The lever of a hand-pumped hydraulic puller is a powder-coated steel tube, 22 mm outside and 16 mm inside, cut off square. It needs a hand grip.

- The hand pushes down with up to about 400 N, a hundred times for a full pull, and lifts the lever again each time.
- The hand force was worked out with the hand centred 39 mm from the tube's outer end, so the grip should place it there.
- It must not creep along the tube or come off on the upstroke.
- Hands and gloves are oily, and the tool is left lying in oil and rain.
- The tube's open end should be covered.
- 3,000 a year.

Oil rules out natural rubber, so the grip is moulded in nitrile rubber (NBR) as a closed sleeve.

Its bore is 21 mm on a 22 mm tube. The rubber stretches by about 5% and, with a modulus near 3.5 MPa, squeezes the tube with about 0.06 MPa, or some 460 N over the whole sleeve. That is not enough in oil. At the bottom of the stroke the lever slopes 18° down, so 400 N pushed straight down drags the grip outward with about 124 N; at an oily friction of 0.1, squeeze and push together hold only 0.1 × (460 + 380), about 84 N. The grip is therefore glued on, with an oil-resistant nitrile cement on the degreased tube, as far as the tube goes in. It is pushed on while the cement is wet, and the cement must dry before the lever is used. The glue has to carry only about 0.016 MPa.

The sleeve is 116 mm long, with a 4 mm end wall that covers the tube's edge. A gloved hand is 100 mm broad or more, and would overhang a sleeve of 86 mm by 14 mm or more. For the longer sleeve, the tube's designer is asked to lengthen the tube by 15 mm at its outer end. The tube then goes in 112 mm, and the middle of the grip lies 54 mm from the new end. That is 39 mm from where the tube ended before, so the hand stays at the place on the lever where its force was reckoned.

Outside, it swells from 26 mm at the open end to a belly of about 30.5 mm, then narrows toward 28 mm at the closed end, which is rounded by 8 mm. The swell fills the palm and gives an oily hand something to hold on the upstroke. The side wall is only about 2.5 to 4.8 mm thick, so it cures evenly and stretches enough to strip off the mould's core.

The model, in CadQuery:

```python
"""Grip, glued to the tube. Its open end is at z = 0, and the tube's outer end comes to z = 112."""

import cadquery as cq

GRIP_L, GRIP_END, GRIP_D, GRIP_BELLY, GRIP_BORE = 116, 4, 26, 31, 21

# Half the section of a round piece, ready to revolve about z.
section = (
    cq.Sketch()
    .polygon([
        (GRIP_BORE / 2, 0),
        (GRIP_D / 2, 0),
        (GRIP_BELLY / 2, 0.6 * GRIP_L),
        (GRIP_D / 2 + 1, GRIP_L),
        (0, GRIP_L),
        (0, GRIP_L - GRIP_END),
        (GRIP_BORE / 2, GRIP_L - GRIP_END),
        (GRIP_BORE / 2, 0),
    ])
    .vertices(cq.selectors.NearestToPointSelector((GRIP_D / 2, 0, 0)))
    .fillet(1)
    .reset()
    .vertices(cq.selectors.NearestToPointSelector((GRIP_BELLY / 2, 0.6 * GRIP_L, 0)))
    .fillet(400)
    .reset()
    .vertices(cq.selectors.NearestToPointSelector((GRIP_D / 2 + 1, GRIP_L, 0)))
    .fillet(8)
    .reset()
)

grip = cq.Workplane("XZ").placeSketch(section).revolve(360, (0, 0, 0), (0, 1, 0))

result = grip
```
